The elbow of a robot arm turns on a reducer at one side and on this part at the other, 1,000 arms a year. Datum: the outer face of the arm's cheek, depths counted inward along the elbow axis.
- Cheek: 6 mm thick, 55 mm H7 bore, four M4 threads on a 66 mm circle.
- Elbow's bearing: 50 × 65 × 7, its inner ring at 7.5 to 14.5 mm. The reducer sets the elbow's position sideways, so this ring must be free to slide.
- A wave washer, 50.2 mm inside and 54.8 mm outside, presses on that ring with about 320 N. It needs 1.5 mm of room, from 6 to 7.5 mm.
- Two cable bundles, 10.4 and 12.5 mm thick, pass along the axis side by side and twist through 164°.
- Radial load: up to 1.5 kN.

Cables want the largest bore, the bearing wants a true journal, and the load hardly matters. With a 44 mm bore, 1.5 kN at a 5 mm lever, from the bearing's middle to the spigot, gives 7.5 N m on a section modulus of 4,900 mm³, under 2 MPa. So I keep the wall at 3 mm and give the bundles some 10 mm to spare on each side.

The part is turned from C45 tube, since a ring that slides on its journal would wear aluminium. Journal and spigot are cut in one chucking, then the journal is ground to 49.983 mm, a sliding fit. The 55 mm spigot fills the cheek's bore, and its end is the shoulder for the wave washer.

A flange, 76 mm across and 4 mm thick, takes four M4 screws. Both mouths of the bore are chamfered, 1 and 1.5 mm, so that no sharp edge meets the cables. Blackening protects the rest.

The model, in build123d:

```python
"""J3 trunnion."""

import math
from collections import namedtuple
from build123d import *

LEAD = 0.5  # lead-in chamfer
PLAY = 0.04  # off every spigot that slides into an H7 bore
FLOAT = 1.5  # room for the wave washer behind a trunnion's bearing
Thread = namedtuple("Thread", "pitch core clear head key")
METRIC = {3: Thread(0.5, 2.5, 3.4, 5.5, 2.5), 4: Thread(0.7, 3.3, 4.5, 7, 3), 5: Thread(0.8, 4.2, 5.5, 8.5, 4),
          6: Thread(1, 5, 6.6, 10, 5), 8: Thread(1.25, 6.8, 9, 13, 6), 16: Thread(1.5, 14.5, 16.2, 24, 14)}
Bearing = namedtuple("Bearing", "bore outside width")
BEARINGS = {"685": Bearing(5, 11, 5), "688": Bearing(8, 16, 5), "688 open": Bearing(8, 16, 4), "6900": Bearing(10, 22, 6),
            "6806": Bearing(30, 42, 7), "6810": Bearing(50, 65, 7), "6820": Bearing(100, 125, 13)}
GAP = 1.5  # between links
Trunnion = namedtuple("Trunnion", "bearing play spigot bore flange thick pcd n m")
J3_TRUNNION = Trunnion("6810", 0.017, 55, 44, 76, 4, 66, 4, 4)
ARM_SIDE = 66
ARM_FLOOR = 72
ELBOW_SIDE = ARM_SIDE - GAP
Holes = namedtuple("Holes", "places d depth kind")  # kind: drill, ream, sink (flat floor), tap (blind), thread (through) or back (a seat on a wall's far side)
Bore = namedtuple("Bore", "place steps")  # steps from the mouth: (diameter, depth) or (diameter, depth, fit)
Pocket = namedtuple("Pocket", "place corners depth")
Slot = namedtuple("Slot", "place length width depth")  # round-ended, along the place's x
Groove = namedtuple("Groove", "place radius start end width depth")  # an arc about the place, between the middles of its round ends
Skim = namedtuple("Skim", "place corners")  # all above this plane is faced off


def above(z, x=0, y=0):
    return Location((x, y, z))


def spots(side, level, points):
    return [side(level, *point) for point in points]


def polar(pcd, n, start=0):
    return around(pcd, [start + 360 * k / n for k in range(n)])


def around(pcd, angles):
    return [(pcd / 2 * math.cos(math.radians(a)), pcd / 2 * math.sin(math.radians(a))) for a in angles]


def trunnion_bolts(trunnion):
    return polar(trunnion.pcd, trunnion.n, 180 / trunnion.n)


def clear(m):
    return METRIC[m].clear


def grown(corners, by):
    return [(x, y, r + by) for x, y, r in corners]


def arcs(corners):
    """Start, middle and end of the arc at each corner of an outline, and its radius."""
    normals = [math.atan2(b[1] - a[1], b[0] - a[0]) - math.acos((a[2] - b[2]) / math.dist(a[:2], b[:2])) for a, b in zip(corners, [*corners[1:], corners[0]])]
    found = []
    for k, (x, y, r) in enumerate(corners):
        start = normals[k - 1]
        turn = (normals[k] - start) % math.tau if r > 0 else -((start - normals[k]) % math.tau)
        found.append((*[(x + r * math.cos(start + f * turn), y + r * math.sin(start + f * turn)) for f in (0, 0.5, 1)], r))
    return found


def outline(corners, grow=0):
    with BuildSketch() as sketch:
        if len(corners) == 1:
            with Locations(corners[0][:2]):
                Circle(corners[0][2] + grow)
        else:
            bends = arcs(grown(corners, grow))
            with BuildLine():
                for before, (start, middle, end, _) in zip([bends[-1], *bends], bends):
                    Line(before[2], start)
                    ThreePointArc(start, middle, end)
            make_face()
    return sketch.sketch


def prism(corners, place, z0, z1, grow=0, draft=0):
    """An outline carried from z0 to z1 along a place's axis. It has its size at z = 0 and narrows outward by the draft."""
    ends = [place * Pos(0, 0, z) * outline(corners, grow - draft * z).face() for z in (z0, z1)]
    with BuildPart() as solid:
        if draft:
            loft(ends, ruled=True)
        else:
            extrude(ends[0], z1 - z0, dir=place.z_axis.direction)
    return solid.part


def broken(profile):
    """A half section (diameter, z) with its chamfers, given as a third figure, drawn out."""
    points = []
    for k, (d, z, *edge) in enumerate(profile):
        for other in (profile[k - 1], profile[(k + 1) % len(profile)]) if edge else ():
            f = edge[0] / math.hypot((other[0] - d) / 2, other[1] - z)
            points.append((d + (other[0] - d) * f, z + (other[1] - z) * f))
        if not edge:
            points.append((d, z))
    return points


def turned(profile):
    with BuildPart() as solid:
        with BuildSketch(Plane.XZ):
            with BuildLine():
                Polyline(*[(d / 2, z) for d, z in broken(profile)], close=True)
            make_face()
        revolve(axis=Axis.Z)
    return solid.part


def pillars(places, d, z0, z1, draft=0):
    pillar = turned([(0, z0), (d - 2 * draft * z0, z0), (d - 2 * draft * z1, z1), (0, z1)])
    return [place * pillar for place in places]


def drilled_depth(holes):
    return holes.depth + {"tap": 2 * METRIC.get(holes.d, METRIC[3]).pitch, "ream": 1}.get(holes.kind, 0)


def waste(feature):
    """What a machined feature takes away."""
    if isinstance(feature, Skim):
        return pillars([feature.place], 900, 0, 10)
    if isinstance(feature, Pocket):
        return [prism(feature.corners, feature.place, -feature.depth, 1)]
    if isinstance(feature, Slot):
        reach = (feature.length - feature.width) / 2
        return [prism([(x, 0, feature.width / 2) for x in (reach, -reach)], feature.place, -feature.depth, 1)]
    if isinstance(feature, Groove):
        place, r, start, end, width, depth = feature
        with BuildPart() as groove:
            with BuildSketch():
                with BuildLine(mode=Mode.PRIVATE):
                    middle = CenterArc((0, 0), r, start, end - start)
                SlotArc(middle, width)
            extrude(amount=depth, both=True)
        return [place * groove.part]
    if isinstance(feature, Bore):
        profile, top = [(0, 0)], 0
        for d, depth, *fit in feature.steps:
            profile += [(d + 2 * LEAD, top), (d, top - LEAD)] if fit else [(d, top)]
            profile.append((d, top := -depth))
        return [feature.place * turned([*profile, (0, top)])]
    d, depth = feature.d, feature.depth
    core = {"tap": METRIC.get(d, METRIC[3]).core, "ream": d - 0.2}.get(feature.kind)
    runout = [(core, -depth), (core, -drilled_depth(feature))] if core else []
    mouth = [(d + 0.6, 0), (d, -0.3)] if feature.kind == "ream" else [(d, 0)]
    hole = turned([(0, 0), *mouth, (d, -depth), *runout, (0, -drilled_depth(feature))])
    return [place * hole for place in feature.places]


def machine(features):
    """Cuts faces, then seats, then holes from the part being built."""
    for kinds in (Skim, (Bore, Pocket, Slot, Groove), Holes):
        if cuts := [solid for feature in features.values() if isinstance(feature, kinds) for solid in waste(feature)]:
            add(cuts, mode=Mode.SUBTRACT)


def journal_of(trunnion):
    return BEARINGS[trunnion.bearing].bore - trunnion.play


def trunnion_profile(trunnion, seat, flank):
    """z counts outward from the robot's middle plane: the flange lies on seat. The reducer locates the link, so the bearing in its flank slides on the journal."""
    bearing, top = BEARINGS[trunnion.bearing], seat + trunnion.thick
    journal, spigot = journal_of(trunnion), trunnion.spigot - PLAY
    return [(trunnion.bore, flank - bearing.width, 1), (journal, flank - bearing.width, LEAD), (journal, flank + FLOAT), (spigot, flank + FLOAT, 0.3),
            (spigot, seat), (trunnion.flange, seat, 0.3), (trunnion.flange, top, 0.3), (trunnion.bore, top, 1.5)]


def trunnion_cuts(trunnion, seat):
    return {"screws": Holes(spots(above, seat + trunnion.thick, trunnion_bolts(trunnion)), clear(trunnion.m), trunnion.thick, "drill")}


J3_TRUNNION_PROFILE = trunnion_profile(J3_TRUNNION, ARM_FLOOR, ELBOW_SIDE)
J3_TRUNNION_CUTS = trunnion_cuts(J3_TRUNNION, ARM_FLOOR)
profile = J3_TRUNNION_PROFILE
features = J3_TRUNNION_CUTS

with BuildPart() as piece:
    add(turned(profile))
    machine(features or {})

result = piece.part
```
